Behind a mobile robot's front bumper, one carrier holds a lidar and two cameras. They are calibrated together, so the carrier must return to its place after service from below. 300 a year, indoors; the sensors weigh about 0.3 kg.

Datum: the lidar's centre, and the frame's underside.
- Lidar: base at datum height; M3 at 46 x 46; pin holes for 3 mm at 23 mm left and right.
- Camera brackets: they stand 12 mm below datum height; M4 at 93.2 mm out, 7.6 ahead, and 149.0 out, 2.7 ahead, on both sides.
- Frame: M6 threads at 68 out, 49 behind, and 207 out, 9 behind; for 5 mm pins at 115 out, 11 behind, a round hole on the left and a crosswise slot on the right.
- Caster wheels rise to the carrier's height at the top of their travel, and there sweep circles of 63 mm radius about points 163 out, 67 behind.
- The bumper's inner face is bowed, 59 mm ahead at the centre. The 8 mm tube on its lower edge, 15 to 23 mm below datum height, reaches back to 54 mm ahead. A knock may dent the bumper by 10 mm.

All interfaces lie in parallel planes, so a flat plate will do, with its top 12 mm below the frame, where the camera brackets stand. Press-in spacers of 12 mm bring the lidar and the frame screws up to datum height; the plate has 4.2 and 8 mm holes for them.

It is laser-cut from 5 mm 5052, then drilled, reamed and tapped. Five millimetres gives the M4 threads 1.25 diameters of depth and holds pressed dowels upright. Two 5 mm dowels find the frame again and two 3 mm ones the lidar, so the aim doesn't depend on screw clearance.

The front edge follows the bumper's bow 16 mm behind its inner face, which is 15 mm square to it as the face leans by 21 degrees, and 11 mm behind its edge tube, just more than the 10 mm dent. Two cuts of 65 mm radius clear the caster wheels by 2 mm. Between them a tail 164 mm wide reaches back to the inner frame screws. The tightest spot is behind the 5 mm dowels, where 3.5 mm of metal stays between hole and rear edge.

CAD program (FreeCAD, mm):

```python
"""Sensor plate.

The front is -y and the left is +x. The lidar's centre lies at (0, -320), and z = 0 is the plate's top, 12 mm below the frame's underside.
The heights among the constants, such as BASE_Z for the frame's underside, count from the floor.
"""

import FreeCAD as App
import Part
from FreeCAD import Vector
from math import cos, hypot, pi, radians, sin, tan

SIDES = (1, -1)


def grid(dx, dy, x=0, y=0):
    """The corners of a rectangle about (x, y)."""
    return [(x + a * dx / 2, y + b * dy / 2) for a in SIDES for b in SIDES]


SKIN = 1.2
HALF_WIDTH = 240
SLOT_Z = 159
BUMPER = dict(y=-364, z=SLOT_Z, lean=-21, corner=30)
BOW_R, BOW_ANGLE = 1500, 7
CASTER_X = 163
CASTER_Y = 253
BASE_Z = 128
LIDAR_Y = -320
LIDAR_HOLES = (46, 46)
SENSOR_T, SENSOR_HALF, SENSOR_REAR, SENSOR_TAIL, SENSOR_GAP, SPACER, CASTER_ROOM = 5, 216, -303, (164, 92), 15, 12, 65
SENSOR_Z, SENSOR_SCREWS = BASE_Z - SPACER, [(s * x, y) for x, y in ((68, -271), (207, -311)) for s in SIDES]
PLATE_SPACER = (6.2, 8, 14)
LIDAR_SPACER = (3.1, 4.2, 7)
PLATE_DOWEL = (5, 22)
LIDAR_DOWEL = (3, 20)
DOWEL_PRESS = 0.02
PLATE_DOWELS, LIDAR_DOWELS = [(s * 115, -309) for s in SIDES], [(s * LIDAR_HOLES[0] / 2, LIDAR_Y) for s in SIDES]
WINDOW_AT = (124, -358, 139)
WINDOW_YAW = 5
POD_HOLES = [(28, 33), (-28, 33)]
PODS = [App.Placement(Vector(s * WINDOW_AT[0], WINDOW_AT[1], 0), App.Rotation(Vector(0, 0, 1), s * WINDOW_YAW)) for s in SIDES]
CASTERS = [(s * CASTER_X, -CASTER_Y) for s in SIDES]
POD_SCREWS = [tuple(p.multVec(Vector(*hole, 0)))[:2] for p in PODS for hole in POD_HOLES]
LIDAR_SCREWS = grid(*LIDAR_HOLES, 0, LIDAR_Y)
SENSOR_SEATS = [(PLATE_SPACER[1], SENSOR_SCREWS), (LIDAR_SPACER[1], LIDAR_SCREWS), (PLATE_DOWEL[0] - DOWEL_PRESS, PLATE_DOWELS), (LIDAR_DOWEL[0] - DOWEL_PRESS, LIDAR_DOWELS)]


def plan_behind(front, inset, z, half, rear, fillet):
    """The outline at height z behind a bowed front, cut off at the sides and the rear, with rounded corners."""
    # A level cut through the leaning front stretches its arcs along y into ellipses.
    stretch = 1 / cos(radians(front["lean"]))
    front_y = front["y"] + (front["z"] - z) * tan(radians(front["lean"]))
    angle = radians(BOW_ANGLE)

    def on_arc(x, y, r, u):
        """The point at angle u from the front of an arc about (x, y) in the leaning plane."""
        return Vector(x + r * sin(u), front_y + (y - r * cos(u)) * stretch, 0)

    def arc(x, y, r, start, end):
        centre = Vector(x, front_y + y * stretch, 0)
        ellipse = Part.Ellipse(on_arc(x, y, r, 0), on_arc(x, y, r, pi / 2), centre)
        return Part.ArcOfEllipse(ellipse, start, end).toShape()

    bow_r = BOW_R + SKIN - inset
    bow = (0, BOW_R + SKIN, bow_r)
    r = front["corner"] + SKIN - inset
    x = HALF_WIDTH - inset - r
    apex = BOW_R + SKIN - bow_r / cos(angle)
    corner = (x, apex + x * tan(angle) + r / cos(angle), r)

    # The front fillet touches the corner's ellipse at angle u.
    low, high = angle, pi / 2
    for _ in range(60):
        u = (low + high) / 2
        normal = Vector(stretch * sin(u), -cos(u), 0) / hypot(stretch * sin(u), cos(u))
        centre = on_arc(*corner, u) - normal * fillet
        if centre.x < half - fillet:
            low = u
        else:
            high = u
    touch = on_arc(*corner, u)
    middle = (normal + Vector(1, 0, 0)).normalize()
    side_front = centre + Vector(fillet, 0, 0)
    side_rear = Vector(half, rear - fillet, 0)
    rear_end = Vector(half - fillet, rear, 0)
    rear_middle = Vector(half - fillet + fillet * cos(pi / 4), rear - fillet + fillet * sin(pi / 4), 0)

    side = [
        Part.LineSegment(on_arc(*bow, angle), on_arc(*corner, angle)).toShape(),
        arc(*corner, angle, u),
        Part.Arc(touch, centre + middle * fillet, side_front).toShape(),
        Part.LineSegment(side_front, side_rear).toShape(),
        Part.Arc(side_rear, rear_middle, rear_end).toShape(),
    ]
    other_side = [e.mirror(Vector(0, 0, 0), Vector(1, 0, 0)) for e in reversed(side)]
    back = Part.LineSegment(rear_end, Vector(-rear_end.x, rear, 0)).toShape()
    return Part.Face(Part.Wire([arc(*bow, -angle, angle), *side, back, *other_side]))


outline = plan_behind(BUMPER, SKIN + SENSOR_GAP, SENSOR_Z, SENSOR_HALF, SENSOR_REAR, 4)
plate = outline.extrude(Vector(0, 0, -SENSOR_T))

tail = Part.makeBox(*SENSOR_TAIL, SENSOR_T, Vector(-SENSOR_TAIL[0] / 2, SENSOR_REAR - SENSOR_TAIL[1] / 2, -SENSOR_T))
tail = tail.makeFillet(8, [e for e in tail.Edges if e.BoundBox.ZLength > SENSOR_T / 2])
plate = plate.fuse(tail).removeSplitter()

# for a wheel that leads at the top of its travel
cuts = [Part.makeCylinder(CASTER_ROOM, SENSOR_T + 2, Vector(x, y, -SENSOR_T - 1)) for x, y in CASTERS]
for d, holes in (*SENSOR_SEATS, (4, POD_SCREWS)):
    for x, y in holes:
        cuts.append(Part.makeCylinder(d / 2, SENSOR_T + 2, Vector(x, y, -SENSOR_T - 1)))
plate = plate.cut(cuts)

result = plate
Part.show(result)
```
